The bottom shell of a folding four-rotor drone holds its battery and arms. Millimetres; y runs aft from mid-body, z up from the ground.
- Deck on top at z 45, 1 thick, up to 63 wide, y −99 to 85; a camera hangs under it ahead of y −72. Its window over the battery, x ±14, begins at y −9. Fixings at (±23.5, −58), (±23, −12), (±21.3, 65).
- Arm pivots, bore Ø5.2: (±56.8, −50.8), arm z 41.5 to 52; (±59.3, 62), arm z 31.5 to 42. A 2 mm screw enters each from above.
- A sprung ridge under each arm, 1.5 high with 30° flanks, radius 6.6 to 8.7, clicks in at both ends of its swing: front 128° rearward, from 26° ahead of sideways; rear 97° forward, from 16° behind.
- Battery 35.4 wide, underside z 28.6, slides in from the tail to y 0. Barbs at x ±5 to 8, y 77.7 to 80.3. Its 11 wide plug, grooved to 9 at the sides, stands ahead.
- Belly opening x ±16, y −61 to −14; its cover's 1.4 mm screws enter from below at (0, −64) and (0, −11).
- Arm wires and cooling air enter, and the camera's leads through the front wall near x −23, z 38.
- Landing: 10 N up, 58.5 from each pivot.
- 60,000 a year.

Everything here can open up or down, so I mould it in ABS as a tub: 0.9 mm sides with 6° of draft, 1 mm floor.

A hollow cheek of 8.4 mm radius reaches out under each arm, and the arm's wires drop into it. Inside stands a Ø5 post. The landing moment, 10 × 58.5 = 585 N mm, presses the ends of the 10.5 mm bore with about 56 N. The lower end therefore bears close to the post's Ø7 shoulder. The post stops 2.6 mm below the arm's top, which leaves the deck room for an upper journal, and its 1.55 mm hole takes the screw.

A 1.4 mm rim is left on the cheek as the ridge's track. Its notches are 1.2 mm deep and lie 6° beyond each end of the swing, so the ridge keeps pushing the arm home.

Rails at x ±18 give the battery 0.3 mm a side. Two ribs back the plug against its push. Slots in the floor pass air.

The part in CadQuery (millimetres):

```python
"""Lower chassis."""

import math
import cadquery as cq

WALL = 1.0
DRAFT, SHUT_OFF = 1, 3  # the larger one for notches, where the mould's halves slide shut
PILOT = {1.4: 1.1, 1.7: 1.3, 2: 1.55}  # for thread-forming screws
CLEAR = {1.4: 1.6, 1.6: 1.8, 1.7: 2.0, 2: 2.3}
BOSS_D, PILOT_DEPTH = 3.6, 4.6
BELLY = 27.5
DECK = 45
RIM = 46
PLAN = [(11, -99, 44), (28.5, -91, 13), (31.5, -55, 200), (31.5, 28, 80), (29.3, 44, 80), (28, 69, 15), (21, 85, 4)]
TUB_PLAN = [(30.1, -72, 6), *PLAN[2:-1], (21, 85, 5)]
TUB_DRAFT, TUB_EDGE, TUB_WALL = 6, 2.2, 0.9
SHELL_SCREWS = [(23.5, -58), (23, -12), (21.3, 65)]
SHELL_SEAT = 43.6
BAY_WINDOW = (-14, 14, -9, 81)
ROOT_RIBS_Y = (-48, -24)
VENT_L, BATTERY_VENTS = 16, [(x, y) for x in (2.9, 8.7, 14.5) for y in (10, 27.6, 45.2, 62.8)]
SIDE_VENTS = [(21.5, 36), (21.5, -44.5), (21.5, -26.5), (21.5, 0.8), (21.5, 18.4), (26, 0.8), (26, 18.4)]
CROSS_VENT_L, CROSS_VENTS = 13, [(12, -6.4)]
LEAD_NOTCH, LEAD_NOTCH_Z = (-25.5, -20.1, -75, -68), 36.3
INTAKE_NOTCHES, INTAKE_Z = [(1.2, 8.6, -75, -68), (11, 18, -75, -68)], 32


class Stub:
    def __init__(self, x, y, top, angle, arm, fold, root):
        self.x, self.y, self.top, self.angle = x, y, top, angle
        self.arm, self.fold, self.root = arm, fold, root


FRONT = Stub(x=56.8, y=-50.8, top=52, angle=-30, arm=-26, fold=128, root=31.5)
REAR = Stub(x=59.3, y=62, top=42, angle=16, arm=16, fold=-97, root=29.6)
CHEEK_R, CHEEK_T, CHEEK_FLARE, CHEEK_GAP = 8.4, 3.8, 1.7, 0.2
WEB_HALF, WEB_START, WEB_SEAM, STUB_INNER_X = 5.5, 13.8, -7, 22
POST_D, POST_TOP, POST_PILOT = 5, -2.6, -7.3
ARM_H = 10.5
RIDGE_FLANK = 30
RIDGE_TIP = 0.6
NOTCH_DEPTH, NOTCH_LEAD, TRACK_W = 1.2, 6, 1.4
PACK_HALF = 17.7
PACK_Y = (0, 92)
PACK_Z = (28.6, 42.6)
RAIL_X = PACK_HALF + 0.3
SCREEN_Y = (47.5, 59)
PACK_SEAM = PACK_Z[1] - WALL
BARB_X = (5, 8)
BARB_Y = (77.7, 80.3)
CONTACT_W = 9
CONTACT_Z = 38.6
PLUG_L = 4.5
BUTTRESS_X = (3.2, 4.4)
HATCH, HATCH_SCREWS = (-16, 16, -61, -14), [(0, -64), (0, -11)]


def polar(r, angle, about=(0, 0)):
    return (about[0] + r * math.cos(math.radians(angle)), about[1] + r * math.sin(math.radians(angle)))


def mirrored(half):
    """Corners of the right side, followed by those of the left."""
    return [*half, *[(-x, *rest) for x, *rest in reversed(half) if x]]


def shrunk(corners, by):
    """Anticlockwise corners (x, y, radius) with every edge moved in."""
    count = len(corners)
    points = [cq.Vector(c[0], c[1], 0) for c in corners]
    moved = []
    for k, (_, _, r) in enumerate(corners):
        a, b = (points[k] - points[k - 1]).normalized(), (points[(k + 1) % count] - points[k]).normalized()
        turn = a.cross(b).z
        p = points[k] + (b - a) * (by / turn)
        moved.append((p.x, p.y, r and max(r - math.copysign(1, turn) * by, 0.3)))
    return moved


def outline(corners):
    """A polygon whose corners (x, y, radius) are rounded."""
    points = [cq.Vector(c[0], c[1], 0) for c in corners]
    arcs = []
    for k, corner in enumerate(corners):
        p, r = points[k], corner[2] if len(corner) > 2 else 0
        a, b = (points[k - 1] - p).normalized(), (points[(k + 1) % len(points)] - p).normalized()
        half = a.getAngle(b) / 2
        middle = p + (a + b).normalized() * (r / math.sin(half) - r) if r else None
        arcs.append((p + a * (r / math.tan(half)), middle, p + b * (r / math.tan(half))))
    edges = []
    for k, (start, middle, end) in enumerate(arcs):
        if (start - arcs[k - 1][2]).Length > 1e-6:
            edges.append(cq.Edge.makeLine(arcs[k - 1][2], start))
        if middle is not None:
            edges.append(cq.Edge.makeThreePointArc(start, middle, end))
    return cq.Face.makeFromWires(cq.Wire.assembleEdges(edges))


def rect(x0, x1, y0, y1, r=0):
    return outline([(x0, y0, r), (x1, y0, r), (x1, y1, r), (x0, y1, r)])


def slots(length, width, places, angle=0):
    """Slots through the floor."""
    return cq.Workplane("XY", origin=(0, 0, BELLY)).pushPoints(places).slot2D(length, width, angle).extrude(WALL)


def pad(sketch, start, end, draft=0):
    """Extrudes faces between two heights; they narrow towards the end by the draft."""
    solids = [cq.Solid.extrudeLinear(face, cq.Vector(0, 0, end - start), taper=draft) for face in sketch.Faces()]
    return cq.Workplane("XY").newObject(solids).translate((0, 0, start))


def pins(d, places, start, end, draft=0):
    """Round bosses or holes, d across at the start."""
    tip = d / 2 - abs(end - start) * math.tan(math.radians(draft))
    return turned([(0, start), (d / 2, start), (tip, end), (0, end)], places)


def turned(profile, places):
    """Revolves a profile of (radius, height) about each place."""
    solid = cq.Workplane("XZ").polyline(profile).close().revolve(360, (0, 0), (0, 1)).val()
    return cq.Workplane("XY").pushPoints(places).eachpoint(lambda loc: solid.moved(loc))


def on_stub(stub, sketch, x0, x1=100):
    """A face drawn about the pivot and along the stub, set in place and trimmed between x0 and x1."""
    place = cq.Location((stub.x, stub.y, 0), (0, 0, 1), stub.angle)
    return sketch.moved(place).intersect(rect(x0, x1, -100, 100))


def cheek(stub, inset, x0, x1=100):
    r = CHEEK_R - inset
    x, y = polar(r, 90 - CHEEK_FLARE)
    far = polar(60, 180 - CHEEK_FLARE, (x, y))
    wire = (
        cq.Workplane("XY")
        .moveTo(x, -y)
        .threePointArc((r, 0), (x, y))
        .lineTo(*far)
        .lineTo(far[0], -far[1])
        .close()
        .val()
    )
    return on_stub(stub, cq.Face.makeFromWires(wire), x0, x1)


def web(stub, half, start, x0):
    return on_stub(stub, rect(-60, -start, -half, half), x0)


def stub_levels(stub):
    """Underside and top of the lower cheek, and the seam."""
    low = stub.top - ARM_H - CHEEK_GAP
    return low - CHEEK_T, low, stub.top + WEB_SEAM


def tub(inset):
    body = pad(outline(shrunk(mirrored(TUB_PLAN), min(inset, TUB_WALL))), DECK, BELLY + inset, TUB_DRAFT)
    return body.faces("<Z").edges().fillet(TUB_EDGE - inset)


def vee(depth):
    """The section of the detent's ridge and notches."""
    half = RIDGE_TIP / 2 + depth / math.tan(math.radians(RIDGE_FLANK))
    return [(-half, 0), (-RIDGE_TIP / 2, -depth), (RIDGE_TIP / 2, -depth), (half, 0)]


def swing(stub, beyond):
    """The arm's headings, open and folded, each that many degrees past its stop."""
    past = math.copysign(beyond, stub.fold)
    return stub.arm - past, stub.arm + stub.fold + past


def detent_track(stub):
    """The part of the lower cheek's rim that the ridge runs on."""
    pivot, (first, last) = (stub.x, stub.y), sorted(swing(stub, 19))
    sector = outline([pivot, *[polar(2 * CHEEK_R, first + (last - first) * k / 3, pivot) for k in range(4)]])
    outer, inner = [
        cq.Wire.makeCircle(r, cq.Vector(stub.x, stub.y, 0), cq.Vector(0, 0, 1)) for r in (CHEEK_R, CHEEK_R - TRACK_W)
    ]
    return cq.Face.makeFromWires(outer, [inner]).intersect(sector)


def detent_notch(stub, angle):
    """A notch across the rim of the lower cheek, at that heading from the pivot."""
    plane = cq.Plane(
        origin=(*polar(CHEEK_R - 2, angle, (stub.x, stub.y)), stub_levels(stub)[1]),
        xDir=(*polar(1, angle + 90), 0),
        normal=(*polar(1, angle), 0),
    )
    return cq.Workplane(plane).polyline(vee(NOTCH_DEPTH)).close().extrude(3)


def plug_buttress():
    """Backs the battery plug against the push of the pack. It stands on the floor and leans on the edge of the deck's window."""
    back, face = BAY_WINDOW[2] + 0.05, PACK_Y[0] - PLUG_L - 0.05
    side = [(back - 0.2, BELLY), (PACK_Y[0], BELLY), (PACK_Y[0], CONTACT_Z - 3.2), (face, CONTACT_Z - 3.2), (face - 0.07, PACK_SEAM),
            (back + 1.6, RIM), (back + 0.5, RIM), (back, RIM - 0.5)]
    return pad(rect(*BUTTRESS_X, back - 1, PACK_Y[0] - 0.5), BELLY + 0.5, RIM, 0.5).intersect(
        cq.Workplane("YZ").polyline(side).close().extrude(RAIL_X)
    )


def wall_notches():
    """In the tub's end walls, each with the height of its sill: for the battery, the cooling air and the camera's leads."""
    return [(outline(mirrored([(RAIL_X + 0.3, 77), (RAIL_X + 3, 90)])), BELLY + WALL),
            *[(rect(x0, x1, y0, y1), INTAKE_Z) for x0, x1, y0, y1 in INTAKE_NOTCHES],
            *[(rect(-x1, -x0, y0, y1), INTAKE_Z) for x0, x1, y0, y1 in INTAKE_NOTCHES],
            (rect(*LEAD_NOTCH), LEAD_NOTCH_Z)]


floor = BELLY + WALL
part = tub(0)
for stub in (FRONT, REAR):
    bottom, top, seam = stub_levels(stub)
    lower_cheek = pad(cheek(stub, 0, STUB_INNER_X), bottom, top).faces("<Z").edges("not <X").fillet(0.9)
    part = (
        part.union(lower_cheek)
        .union(pad(cheek(stub, -0.3, STUB_INNER_X, stub.root + 0.5), DECK, top, 0.5))
        .cut(pad(cheek(stub, -1, stub.root), DECK, top, 0.5))
    )
part = part.cut(tub(WALL))
for stub in (FRONT, REAR):
    bottom, top, seam = stub_levels(stub)
    pivot = [(stub.x, stub.y)]
    part = (
        part.cut(pad(cheek(stub, WALL, stub.root + 0.2).cut(detent_track(stub)), bottom + WALL, top))
        .cut(pad(cheek(stub, WALL, STUB_INNER_X, stub.root - WALL), DECK, bottom + WALL, 0.5))
        .union(pad(web(stub, WEB_HALF + 0.1, WEB_START, stub.root - 0.5), bottom + WALL, seam, DRAFT))
        .cut(pad(web(stub, WEB_HALF - WALL + 0.05, WEB_START - 1, STUB_INNER_X), DECK, bottom + WALL, 0.5))
    )
    if seam < DECK:
        part = part.cut(pad(web(stub, WEB_HALF + 0.4, WEB_START, STUB_INNER_X), DECK, seam, 0.5))
    r, shoulder, tip = POST_D / 2, stub.top - ARM_H - 0.15, stub.top + POST_TOP
    post = [(0, bottom + WALL), (r + 1, bottom + WALL), (r + 0.95, shoulder), (r, shoulder), (r - 0.07, tip - 0.3), (r - 0.37, tip), (0, tip)]
    core = [(0, bottom), (2.3, bottom), (2.2, shoulder - 1), (1.4, shoulder), (1.3, stub.top + POST_PILOT - 1.2), (0, stub.top + POST_PILOT - 1.2)]
    part = (
        part.union(turned(post, pivot))
        .cut(turned(core, pivot))
        .cut(pins(PILOT[2], pivot, tip, stub.top + POST_PILOT))
    )
    for angle in swing(stub, NOTCH_LEAD):
        part = part.cut(detent_notch(stub, angle))

# Battery tunnel, screw tubes, ribs and vents
rail = [(0, PACK_Y[0] - 1.1), (RAIL_X + 1, PACK_Y[0] - 1.1), (RAIL_X + 1, 84), (RAIL_X, 84), (RAIL_X, PACK_Y[0] - 0.1), (0, PACK_Y[0] - 0.1)]
fittings = (
    pad(outline(rail), BELLY + 0.5, floor + 2.5)
    .union(pad(rect(RAIL_X, RAIL_X + 1.2, *SCREEN_Y), BELLY + 0.5, PACK_Z[1] + 0.6, 0.5))  # keeps the rear arm's wires out of the pack's way
    .union(pad(rect(-CONTACT_W / 2 - 3, CONTACT_W / 2 + 3, PACK_Y[0] - 1.4, PACK_Y[0] - 0.02), BELLY + 0.5, PACK_SEAM, 0.5))
    .union(pins(5.6, SHELL_SCREWS, BELLY + 0.5, DECK, 0.5))
)
for y in ROOT_RIBS_Y:
    fittings = fittings.union(pad(rect(25.5, 33, y - 0.65, y + 0.65), BELLY + 0.5, DECK, 0.5))
fittings = fittings.union(pins(BOSS_D - 0.4, HATCH_SCREWS, BELLY + 0.5, BELLY + PILOT_DEPTH + WALL, DRAFT)).intersect(tub(0.5))

catch = rect(BARB_X[0] - 0.5, BARB_X[1] + 0.5, BARB_Y[0] - 0.5, BARB_Y[1] + 0.35)
part = (
    part.union(fittings)
    .cut(pad(rect(-CONTACT_W / 2 - 0.15, CONTACT_W / 2 + 0.15, -3, 1), PACK_SEAM, CONTACT_Z - 3.2, 0.5))
    .cut(pad(rect(-CONTACT_W / 2 - 0.8, CONTACT_W / 2 + 0.8, -3, 2), PACK_SEAM, PACK_SEAM - 0.8, 45))
    .union(plug_buttress())
    .cut(pins(3.7, SHELL_SCREWS, BELLY, SHELL_SEAT, 0.5))
    .cut(pins(CLEAR[1.7], SHELL_SCREWS, SHELL_SEAT, DECK))
    .cut(pins(PILOT[1.4], HATCH_SCREWS, BELLY, BELLY + PILOT_DEPTH))
    .cut(pad(rect(*HATCH, 3), BELLY, floor))
    .cut(pad(catch, BELLY, floor))
    .cut(slots(VENT_L, 4.4, BATTERY_VENTS, 90))
    .cut(slots(VENT_L, 3.2, SIDE_VENTS, 90))
    .cut(slots(CROSS_VENT_L, 3.4, CROSS_VENTS))
)

# The right half and its twin
part = part.intersect(cq.Workplane("XY").box(200, 400, 200, centered=(False, True, True)))
part = part.mirror("YZ", union=True)
for notch, sill in wall_notches():
    part = part.cut(pad(notch, DECK, sill, SHUT_OFF))

result = part
```
